- Stands still in the middle of a robot's turning column and keeps its cables out of the reducer's grease.
- Datum: the lower face of the reducer's fixed carrier, heights upward.
- The carrier has a Ø121 bore. An O-ring of 2 mm cord lies in its face on Ø128 and must be covered. The same face has four M6 threads, 14 mm deep, on Ø144. The opening below is Ø180.
- A hollow gear, Ø104 inside, turns round the pipe from 82 to 181 mm.
- A 100 × 120 × 12 lip seal in the turning table rubs at 192 to 194 mm.
- A plastic liner comes in from above. It is Ø88.6 up to 160.5 mm and Ø90.08 from 163.5 to 198.5 mm, where its collar rests on the pipe.
- Grease outside, moving cables inside; no other load.
- 2,000 a year.

The lip seal sets the outside at Ø100, which leaves 2 mm all round inside the turning gear. I turn the pipe in one piece from thick-walled C45 tube with a bore of about 80 mm, and bore it to 88.9 mm over its whole length. As rolled, such a bore can be a millimetre out, and the liner has only 0.3 mm of play in it. The flange makes a lot of swarf, but flange, spigot and seal land run true to each other without welding.

The flange is Ø164 × 8 mm and covers the O-ring on Ø128. Four M6 screws on Ø144 lie outside that ring, so no grease reaches their holes. A Ø120.94 spigot, 8 mm high, centres the pipe in the carrier.

At the top the bore opens to Ø90 over 38 mm, and the liner's thicker end is pressed in there with 0.08 mm. Below, the liner has 0.15 mm of air all round and slides in freely. The wall is still 5 mm at this seat, up to the cone at its top. The pipe ends at 198.5 mm, 4.5 mm above the seal's lip. The seal is pushed down over this end, and its free lip is 1 to 2 mm smaller than the pipe. On a plain 0.5 mm chamfer, which narrows only to Ø99, the lip can catch and tear. So the top edge is a cone 4 mm long that narrows to Ø95.5, at 29° to the axis; it starts at 194.5 mm, still 0.5 mm above the lip. Handbooks go down to Ø94.5 for this shaft, at 30° at most, but that takes 4.8 mm and would cut into the lip's track. At Ø95.5 the edge enters even a free lip of Ø98 with 1.25 mm all round. A rim 2.25 mm wide is left for the liner's collar.

CAD program (FreeCAD, mm):

```python
"""Cable pipe."""

import math
import FreeCAD as App
import Part
from FreeCAD import Vector

CLEARANCE = {6: 6.6}
LEAD_IN = 0.5
PILOT = 0.06


def polar(radius, angle):
    return radius * math.cos(math.radians(angle)), radius * math.sin(math.radians(angle))


def bolt_circle(d, count):
    return [polar(d / 2, (k + 0.5) * 360 / count) for k in range(count)]


RAMP_L, RAMP_DROP = 4, 2.25  # the cone over which the seal's lip slides onto its land

R1_BORE = 121
PIPE_D, PIPE_BORE, PIPE_TOP = 100, 88.9, 198.5
LINER_SEAT, LINER_SEAT_Z = 90, PIPE_TOP - 40
FLANGE_D, FLANGE_T = 164, 8
SPIGOT_D, SPIGOT_L = R1_BORE - PILOT, 8

# outer and inner contour in (radius, height), both rising
outer = [
    (FLANGE_D / 2 - LEAD_IN, -FLANGE_T),
    (FLANGE_D / 2, -FLANGE_T + LEAD_IN),
    (FLANGE_D / 2, -LEAD_IN),
    (FLANGE_D / 2 - LEAD_IN, 0),
    (SPIGOT_D / 2, 0),
    (SPIGOT_D / 2, SPIGOT_L - LEAD_IN),
    (SPIGOT_D / 2 - LEAD_IN, SPIGOT_L),
    (PIPE_D / 2, SPIGOT_L),
    (PIPE_D / 2, PIPE_TOP - RAMP_L),
    (PIPE_D / 2 - RAMP_DROP, PIPE_TOP),
]
inner = [
    (PIPE_BORE / 2 + LEAD_IN, -FLANGE_T),
    (PIPE_BORE / 2, -FLANGE_T + LEAD_IN),
    (PIPE_BORE / 2, LINER_SEAT_Z),
    (LINER_SEAT / 2, LINER_SEAT_Z + 2),
    (LINER_SEAT / 2, PIPE_TOP - LEAD_IN),
    (LINER_SEAT / 2 + LEAD_IN, PIPE_TOP),
]
points = [Vector(r, 0, z) for r, z in outer + inner[::-1]]
profile = Part.Face(Part.makePolygon(points + points[:1]))
pipe = profile.revolve(Vector(0, 0, 0), Vector(0, 0, 1), 360)

# clearance holes through the flange
holes = [
    Part.makeCylinder(CLEARANCE[6] / 2, FLANGE_T + 2, Vector(x, y, -FLANGE_T - 1))
    for x, y in bolt_circle(144, 4)
]

result = pipe.cut(holes)
Part.show(result)
```
